Upper housing of a waterproof model servo: it covers the gears, guides the output shaft and bolts to the chassis. Datum in mm: mid-body, with z up from the servo's base.

- Sits on a housing at z 20.6, outline 34.6x16, with a 0.6 high lip inside. Four 1.6 thread-forming screws rise at x ±15.4, y ±6.1 to z 25.5.
- Chassis plate under it at z 23; screws up to 3.5 on 42.6x8.
- Steadies two gear pins: ⌀1.2 at x 0.15, top z 29.8, pushing 50 N; ⌀1 at x -7.05, top z 30.
- Gears reach z 28.75; the largest is ⌀13.3 at x 8.9, up to z 25.6.
- Holds a bush ⌀8.2x1.6 at x 8.9 from z 29.1, under 43 N, and above it a 1 mm O-ring on a ⌀4.95 shaft.
- Stops a lug, 5.5 long and 2 wide, z 25.6 to 27.6, 105 degrees either side of +x, at 0.33 N m.
- Label 10.2x13.
- Yearly need: 200,000.

One core can form the gear room, pin seats, bush seat and stops together, so they stay true to each other. That points to injection moulding, in PBT-GF30 for stiffness and low swelling.

The bush seat is ⌀8.17, a light press, in a ring tied to the end wall. Above it a ⌀6.45 gland squeezes the O-ring from 1 to 0.75 mm. A conical boss 1.7 high gives the gland its depth without raising the whole roof.

The pin holes are 0.01 over size, so the case pushes on by hand, and have 0.3 lead-ins to find both pins at once. They end 0.15 above the pins.

The stop ribs start 4.4 mm from the shaft's axis, so the bush passes between them. They overlap the lug by 1.1 mm, where stall puts about 67 N on them. Ears 2.1 thick carry four ⌀4 holes. Screw pilots are ⌀1.3 and blind, so no water comes through. Bare plastic on plastic, with 0.05 play at the lip, lets water in at the z 20.6 seam, so a 0.4 mm bead of silicone-free MS polymer sealant closes it. The bead is laid before the case goes on, unbroken round the outer foot of the lip and inside the four screws, because water can also climb their clearance holes to the seam. Silicone won't do: its vapour, shut in with the servo's brushed motor, fouls the commutator. The screws are tightened before the bead skins over, and what comes out of the seam is wiped off. The bead must not be thicker, as the largest gear turns only 0.2 above the lip. To reach the gears later, the seam has to be cut open and sealed afresh. The label lies in a 0.25 recess.

The part in build123d (millimetres):

```python
"""Top case."""

import math
from build123d import *

LENGTH, WIDTH, HEIGHT = 34.6, 16, 31  # length and width at the upper seam
CORNER_R = 0.8
EDGE_R = 0.3
UPPER_SEAM = 20.6  # sealed at assembly by a 0.4 bead of MS polymer round the lip's outer foot
DRAFT = 0.5
PLATEAU_DRAFT = 3
SHOULDER = [(-LENGTH / 2, 28.1), (-1.5, 30.6), (15.7, 30.6), (LENGTH / 2, 29)]  # top edge of the side walls
PLATEAU = [(-16.6, 28.1), (-13.8, HEIGHT), (16.3, HEIGHT), (17, 29)]  # label plateau and deck, from the side
PLATEAU_W = 14.8
GROOVE_X, GROOVE_W, LOBE_R, LOBE_DROP = -1.7, 0.8, 1.9, 0.1
LABEL_X = -7.7
LABEL_L = 10.2
LABEL_W = 13
LABEL_R = 0.6
LABEL_MARGIN, LABEL_DEPTH = 0.2, 0.25
OUTPUT_X = 8.9
BOSS_FOOT_D, BOSS_TOP_D, BOSS_H, BOSS_BLEND = 12, 9.4, 1.7, 0.5
EAR_SPAN, EAR_W, EAR_Z, EAR_T = 48.2, 14.8, 23, 2.1
MOUNT_X, MOUNT_Y, MOUNT_D = 42.6, 8, 4  # mounting holes, for rubber eyelets or screws to 3.5 mm
WALL = 1.1
LEAD_IN = 0.3
CEILING, ROOF_W, SHOULDER_T = 29.6, 12.6, 1.5  # gear room under the plateau
SCREW_X, SCREW_Y, POST_R = 15.4, 6.1, 1.9
SCREW_PILOT_D = 1.3
SCREW_PILOT_L = 6.5
PIN_CENTRES, OUTPUT_CENTRES = 7.2, 8.75
PIN_PLAY = 0.01
END_PLAY = 0.1
FLOAT = 0.15
FACE_GAP = 0.35
MIDDLE_X = OUTPUT_X - OUTPUT_CENTRES
MOTOR_X = MIDDLE_X - PIN_CENTRES
FIRST_FACE, SECOND_FACE, THIRD_FACE, OUTPUT_FACE = 0.9, 1.2, 2.8, 4.2
FIRST_Z = 18.6
SECOND_Z = FIRST_Z + FIRST_FACE + FACE_GAP
THIRD_Z = OUTPUT_Z = SECOND_Z + SECOND_FACE + FACE_GAP
THIRD_H = OUTPUT_FACE + FACE_GAP + THIRD_FACE
SECOND_H = THIRD_Z + THIRD_H - SECOND_Z
THIRD_DISH_H = 0.7
LUG_W = 2
STOP_T = 1.7
STOP_ANGLE = 105
MIDDLE_PIN_D, MIDDLE_PIN_L, MIDDLE_PIN_Z = 1.2, 14, 15.8  # hardened and ground
SECOND_PIN_D, SECOND_PIN_L, SECOND_PIN_Z = 1, 8, 22  # hardened and ground
PIN_BOSS_D, PIN_NOSE_D = 3.1, 2.3  # the second pin's upper seat ends in a nose that the third wheel clears
MIDDLE_BOSS_Z = THIRD_Z + THIRD_H - THIRD_DISH_H + FLOAT  # underside of the upper pin seats
SECOND_BOSS_Z = SECOND_Z + SECOND_H + FLOAT
BUSH_D = 8.2
BUSH_H = 1.6
BUSH_Z = 29.1
BUSH_GRIP = 0.03
SHAFT_GLAND_D = 6.45
SHAFT_GLAND_H = 1.3
SHAFT_HOLE_D = 5.2
ON_BASE = (Align.CENTER, Align.CENTER, Align.MIN)
SCREWS = [(sx * SCREW_X, sy * SCREW_Y) for sx in (-1, 1) for sy in (-1, 1)]


def lean(height, angle=DRAFT):
    """How far a drafted wall moves over this height."""
    return height * math.tan(math.radians(angle))


def level(z, x=0, y=0):
    return Plane(origin=(x, y, z))


def case_outline(z, grow=0):
    with BuildSketch(level(z)) as outline:
        RectangleRounded(LENGTH + 2 * grow, WIDTH + 2 * grow, CORNER_R + grow)
    return outline.sketch


def room_outline(z, inset=0):
    """The room inside the walls and the four screw posts; the lips follow it."""
    fillet_r = WIDTH / 2 - WALL - SCREW_Y
    post, bend = POST_R + inset, fillet_r - inset
    x, y = SCREW_X - POST_R - fillet_r, SCREW_Y - POST_R - fillet_r
    with BuildSketch(level(z)) as outline:
        with BuildLine():
            for sx in (-1, 1):
                Line((sx * (SCREW_X + bend), -y), (sx * (SCREW_X + bend), y))
                Line((-x, sx * (SCREW_Y + bend)), (x, sx * (SCREW_Y + bend)))
                for sy in (-1, 1):
                    turns = [(x, SCREW_Y + bend), (x + bend, SCREW_Y), (SCREW_X, y + bend), (SCREW_X + bend, y)]
                    turns = [(sx * u, sy * v) for u, v in turns]
                    for start, end, radius in zip(turns, turns[1:], (bend, -post, bend)):
                        RadiusArc(start, end, sx * sy * radius)
        make_face()
    return outline.sketch


def room_prism(z0, z1, inset=0, angle=DRAFT):
    """The room from z0 up to z1, with walls that lean inward."""
    with BuildPart() as prism:
        loft([room_outline(z0, inset), room_outline(z1, inset + lean(z1 - z0, angle))], ruled=True)
    return prism.part


def side_profile(top_edge, drop=0):
    """All that lies under a top edge, seen from the side; the edge's end slopes run on past the case."""
    def run_on(a, b):
        return a[0] + math.copysign(1, a[0]), a[1] + (a[1] - b[1]) / abs(a[0] - b[0])
    edge = [run_on(top_edge[0], top_edge[1]), *top_edge[1:-1], run_on(top_edge[-1], top_edge[-2])]
    with BuildSketch(Plane.XZ) as profile:
        Polygon((edge[0][0], 0), (edge[-1][0], 0), *[(x, z - drop) for x, z in reversed(edge)], align=None)
    return profile.sketch


def cored_hole(x, y, z, diameter, depth, lead_in=0.0):
    """A cored hole from its mouth at z, upward if depth is positive; it has this diameter at its far end."""
    r, way = diameter / 2, math.copysign(1, depth)
    mouth = r + (lean(abs(depth)) if abs(depth) > 3 else 0)
    rim = [(mouth + lead_in, 0), (mouth, way * lead_in)] if lead_in else [(mouth, 0)]
    with BuildPart() as hole:
        with BuildSketch(Plane(origin=(x, y, z), x_dir=(1, 0, 0), z_dir=(0, -1, 0))):
            Polygon((0, 0), *rim, (r, depth), (0, depth), align=None)
        revolve(axis=Axis((x, y, z), (0, 0, 1)))
    return hole.part


def top_skin():
    """The top case from outside."""
    with BuildPart() as plateau:
        with BuildSketch(Plane.XZ):
            Polygon(*PLATEAU, (PLATEAU[-1][0], EAR_Z), (PLATEAU[0][0], EAR_Z), align=None)
        extrude(amount=WIDTH / 2, both=True)
        with BuildSketch(Plane.YZ):
            foot = PLATEAU_W / 2 + lean(HEIGHT - EAR_Z, PLATEAU_DRAFT)
            Polygon((-foot, EAR_Z), (foot, EAR_Z), (PLATEAU_W / 2, HEIGHT), (-PLATEAU_W / 2, HEIGHT), align=None)
        extrude(amount=LENGTH, both=True, mode=Mode.INTERSECT)
        # Groove between plateau and deck, round the lobe; the shoulders are its floor
        with BuildSketch(level(EAR_Z, GROOVE_X)):
            Circle(LOBE_R + GROOVE_W)
            Rectangle(GROOVE_W, WIDTH + 2, align=(Align.MIN, Align.CENTER))
            Rectangle(WIDTH, WIDTH + 2, align=(Align.MAX, Align.CENTER), mode=Mode.SUBTRACT)
        extrude(amount=HEIGHT - EAR_Z, mode=Mode.SUBTRACT)
        fillet(plateau.edges().filter_by(lambda e: e.bounding_box().max.Z > EAR_Z + 1), EDGE_R)
    with BuildPart() as lobe:
        with BuildSketch(level(EAR_Z, GROOVE_X)):
            Circle(LOBE_R)
        extrude(amount=HEIGHT - LOBE_DROP - EAR_Z)
        fillet(lobe.edges().group_by(Axis.Z)[-1], EDGE_R - LOBE_DROP)
    with BuildPart() as ears:
        with BuildSketch(level(EAR_Z)):
            RectangleRounded(EAR_SPAN, EAR_W, CORNER_R)
            with GridLocations(MOUNT_X, MOUNT_Y, 2, 2):
                Circle(MOUNT_D / 2, mode=Mode.SUBTRACT)
        extrude(amount=EAR_T)
        fillet(ears.edges().group_by(Axis.Z)[-1], EDGE_R)
    with BuildPart() as skin:
        loft([case_outline(UPPER_SEAM), case_outline(HEIGHT, -lean(HEIGHT - UPPER_SEAM))], ruled=True)
        extrude(side_profile(SHOULDER), WIDTH, both=True, mode=Mode.INTERSECT)
        shoulders = skin.faces().filter_by(lambda f: f.normal_at().Z > 0.5)
        walls = skin.faces().filter_by(lambda f: abs(f.normal_at().Z) < 0.1)
        fillet([e for e in shoulders.edges() if e in walls.edges()], EDGE_R)
        add([plateau.part, lobe.part, ears.part])
        # Label recess
        with BuildSketch(level(HEIGHT, LABEL_X)):
            RectangleRounded(LABEL_L + 2 * LABEL_MARGIN, LABEL_W + 2 * LABEL_MARGIN, LABEL_R + LABEL_MARGIN)
        extrude(amount=-LABEL_DEPTH, mode=Mode.SUBTRACT)
        # Conical boss, blended into the deck
        with Locations((OUTPUT_X, 0, HEIGHT)):
            Cone(BOSS_FOOT_D / 2, BOSS_TOP_D / 2, BOSS_H, align=ON_BASE)
        fillet(skin.edges().filter_by(GeomType.CIRCLE).filter_by(lambda e: math.isclose(e.radius, BOSS_FOOT_D / 2)), BOSS_BLEND)
        fillet(skin.edges().group_by(Axis.Z)[-1], EDGE_R)
    return skin.part


def top_hollow():
    """The gear room with its bores, less the pin bosses, bush seat and stops that hang into it"""
    stop_z, gland, seat = OUTPUT_Z + OUTPUT_FACE + FACE_GAP, BUSH_Z + BUSH_H, (BUSH_D - BUSH_GRIP) / 2
    with BuildPart() as roof:
        with BuildSketch(level(OUTPUT_Z)):
            RectangleRounded(2 * (SCREW_X - POST_R / 2), ROOF_W, 2 * POST_R)
        extrude(amount=HEIGHT - OUTPUT_Z, taper=DRAFT)
        extrude(side_profile(PLATEAU, HEIGHT - CEILING), WIDTH, both=True, mode=Mode.INTERSECT)
    with BuildPart() as room:
        add(room_prism(UPPER_SEAM, HEIGHT))
        extrude(side_profile(SHOULDER, SHOULDER_T), WIDTH, both=True, mode=Mode.INTERSECT)
        add(roof.part)
        # Upper seats of the two pins, and the ring round the bush with its tie to the end wall
        for x, diameter, z in ((MIDDLE_X, PIN_BOSS_D, MIDDLE_BOSS_Z), (MOTOR_X, PIN_NOSE_D, SECOND_BOSS_Z),
                               (MOTOR_X, PIN_BOSS_D, SECOND_BOSS_Z + FACE_GAP), (OUTPUT_X, BUSH_D + 2 * WALL, BUSH_Z)):
            with Locations((x, 0, z)):
                Cylinder(diameter / 2, HEIGHT - z, align=ON_BASE, mode=Mode.SUBTRACT)
        with Locations((OUTPUT_X, 0, BUSH_Z)):
            Box(SCREW_X - OUTPUT_X, BUSH_D, HEIGHT - BUSH_Z, align=(Align.MIN, Align.CENTER, Align.MIN), mode=Mode.SUBTRACT)
        # Stops for the output's lug; the bush goes in between them
        with BuildSketch(level(stop_z, OUTPUT_X)):
            with Locations(Rot(0, 0, STOP_ANGLE) * Pos(BUSH_D / 2 + LEAD_IN, LUG_W / 2)):
                Rectangle(WIDTH / 4, STOP_T, align=(Align.MIN, Align.MIN))
            mirror(about=Plane.XZ)
        extrude(amount=HEIGHT - stop_z, mode=Mode.SUBTRACT)
        # Bush seat, gland of the shaft ring and the shaft's way out
        with BuildSketch(Plane.XZ):
            bore = [(0, BUSH_Z), (seat + LEAD_IN, BUSH_Z), (seat, BUSH_Z + LEAD_IN), (seat, gland),
                    (SHAFT_GLAND_D / 2 + END_PLAY, gland), (SHAFT_GLAND_D / 2, gland + 2 * END_PLAY),
                    (SHAFT_GLAND_D / 2, gland + SHAFT_GLAND_H), (SHAFT_HOLE_D / 2, gland + SHAFT_GLAND_H),
                    (SHAFT_HOLE_D / 2, HEIGHT + BOSS_H), (0, HEIGHT + BOSS_H)]
            Polygon(*[(OUTPUT_X + r, z) for r, z in bore], align=None)
        revolve(axis=Axis((OUTPUT_X, 0, 0), (0, 0, 1)))
        # Blind holes for the pins and the screws
        for x, diameter, mouth, top in ((MIDDLE_X, MIDDLE_PIN_D, MIDDLE_BOSS_Z, MIDDLE_PIN_Z + MIDDLE_PIN_L),
                                        (MOTOR_X, SECOND_PIN_D, SECOND_BOSS_Z, SECOND_PIN_Z + SECOND_PIN_L)):
            add(cored_hole(x, 0, mouth, diameter + PIN_PLAY, top + FLOAT - mouth, LEAD_IN))
        add([cored_hole(x, y, UPPER_SEAM, SCREW_PILOT_D, SCREW_PILOT_L, LEAD_IN) for x, y in SCREWS])
    return room.part


with BuildPart() as case:
    add(top_skin())
    add(top_hollow(), mode=Mode.SUBTRACT)

result = case.part
```
